Players take the puck back through an opening in the end wall of an air hockey table. This piece lines and frames that opening.

All sizes are from the opening's centre on the wall's outer face. The wall is an 18 mm wood-fibre board with a raw cut edge. The opening is 145 wide and 43 high, with corners of R14.5. Pilots for 2.9 x 13 pan-head screws lie 79 to the left and right.

Inside, a ramp rises 3 from a level floor toward the opening, at 47° to the opening's axis, which falls 12° outward. It stops 0.5 short of the wall's inner face, 19.0 below the centre; its line meets that face 18.5 below the centre. A finger draws the puck, 75 across and 6.4 thick, up this ramp and out, many times in a game. The puck must not catch on the way, and no raw edge may show or scratch a hand.

The bezel carries no load but hands. Two per table, 10,000 a year.

A frame and a sleeve in one piece hide the raw edge and guide the puck. Black ABS, moulded, does both without a finish.

The sleeve is 144 x 42 outside, so it enters the opening with 0.5 mm to spare all round. It is 18 long, the full thickness of the wall, and 2 mm thick. Inside and outside have the same 1° draft, which keeps that thickness even.

The mouth is 140 x 38 at the front. At the inner end the draft puts its lower edge 18.7 below the centre, 0.35 above the ramp's end. The puck's tail still lies on the floor, 3 lower, so the puck leaves the ramp tilted up by only 2°, which is 14° to the opening's axis, and its front edge rises just 0.13 across the 0.5 gap. There it meets a step of 0.2 and can catch, so the part as drawn misses that need. The mouth's lower edge at the inner end must get a 1 mm chamfer at 45°. This starts 19.7 below the centre, 0.8 under the puck's edge, which then rides up it; 1 mm of the sleeve's thickness is left at the tip. A 45° lead-in opens the front edge for fingers.

The flange is 170 x 58 and 2.5 thick, with sloping edges. It covers the cut by 12.5 mm at the sides, where the two screws go, and by 7.5 mm above and below.

The model, in CadQuery:

```python
"""Bezel."""

import cadquery as cq

SHELL = 2.5
DRAFT = 1
WALL_T = 18
SLEEVE_T = 2
BEZEL = (170, 58, 20)
MOUTH = (140, 38, 12)
BEZEL_SCREW = 79
CLEAR_29 = 3.2


def drafted(width, depth, radius, height, z=0, draft=DRAFT):
    """A rounded block that rises from z, or hangs from it, and narrows as it goes."""
    outline = cq.Sketch().rect(width, depth).vertices().fillet(radius)
    block = cq.Workplane("XY").placeSketch(outline).extrude(abs(height), taper=draft)
    if height < 0:
        block = block.rotate((0, 0, 0), (0, 1, 0), 180)
    return block.translate((0, 0, z))


def sleeve(play=0):
    """Length, height and corner radius of the bezel's sleeve."""
    return MOUTH[0] + 2 * (SLEEVE_T + play), MOUTH[1] + 2 * (SLEEVE_T + play), MOUTH[2] + SLEEVE_T + play


def bezel_mouth():
    flare = drafted(MOUTH[0] + 2 * SHELL, MOUTH[1] + 2 * SHELL, MOUTH[2] + SHELL, -SHELL, SHELL, 45)
    return drafted(*MOUTH, -WALL_T).union(flare)


bezel = (
    drafted(*BEZEL, SHELL, draft=20)
    .union(drafted(*sleeve(), -WALL_T))
    .cut(bezel_mouth())
    .copyWorkplane(cq.Workplane("XY", origin=(0, 0, SHELL)))
    .rarray(2 * BEZEL_SCREW, 1, 2, 1)
    .hole(CLEAR_29)
)

result = bezel
```
